A glass lifter hangs from a hoist by a strip of hook eyes. This beam carries the strip forward from the top of an upright post. Distances run from the post's middle toward the glass.

- The post measures 76.2 mm across and 44.45 mm front to back. Its top is cut at 45 degrees, facing the beam.
- The eye strip stands along the middle of the beam's top, from 34 to 209 mm out, and is 15.9 mm thick.
- The hook pulls up with 6.5 kN at any eye; the farthest is 173 mm out.
- The glass face is 232 mm out. Turning pads pass 77 mm below the beam's top.
- Keep the mass low: the beam is lifted with every load.
- Dry workshop; 200 a year.

The beam is a short cantilever: 6.5 kN × 0.173 m = 1.12 kN m at the post. I saw it from S355 box tube, 76.2 × 44.45 × 6.35 mm, and weld it. With the post's own outline and a matching 45-degree mitre, the two meet all round and the weld follows one plane.

The tube lies on its wide side. That is its weaker way, but it still gives a modulus of 16.5 cm³ and 68 MPa, against a yield of 355. It takes only 44 of the 77 mm above the pads, and its width resists a sideways pull. A solid bar of this outline would weigh 5.5 kg instead of 2.2 kg.

Along its middle the tube is 209 mm long. It supports the eye strip to its end and stops 23 mm short of the glass. The front is a plain square cut. Powder coating follows the welding.

The model, in FreeCAD:

```python
"""Lift head. X runs from the post's middle toward the glass, Y is up from the tube's middle, and Z runs across."""

import math

import FreeCAD as App
import Part
from FreeCAD import Vector

BAR_WIDTH, BAR_DEPTH, BAR_WALL, BAR_CORNER = 76.2, 44.45, 6.35, 8  # inch stock
HEAD_LENGTH = 209  # it ends 23 mm short of the glass


def rounded_bar(width, height, corner, start, end):
    """Bar along X from start to end, its long edges rounded."""
    bar = Part.makeBox(end - start, width, height, Vector(start, -width / 2, -height / 2))
    if corner > 0:
        bar = bar.makeFillet(corner, [e for e in bar.Edges if e.BoundBox.XLength > 1])
    return bar


def box_tube(width, height, wall, corner, length, start=0, end=0):
    """Box tube along X from 0 to length, its ends mitred across Y."""
    outer = rounded_bar(width, height, corner, -width, length + width)
    inner = rounded_bar(width - 2 * wall, height - 2 * wall, corner - wall, -width, length + width)
    tube = outer.cut(inner)

    start_slope = width * math.tan(math.radians(start))
    end_slope = width * math.tan(math.radians(end))
    side = Part.makePolygon([
        Vector(-start_slope, -width, -height),
        Vector(length - end_slope, -width, -height),
        Vector(length + end_slope, width, -height),
        Vector(start_slope, width, -height),
        Vector(-start_slope, -width, -height),
    ])
    return tube.common(Part.Face(side).extrude(Vector(0, 0, 2 * height)))


head = box_tube(BAR_DEPTH, BAR_WIDTH, BAR_WALL, BAR_CORNER, HEAD_LENGTH, -45)

result = head
Part.show(result)
```
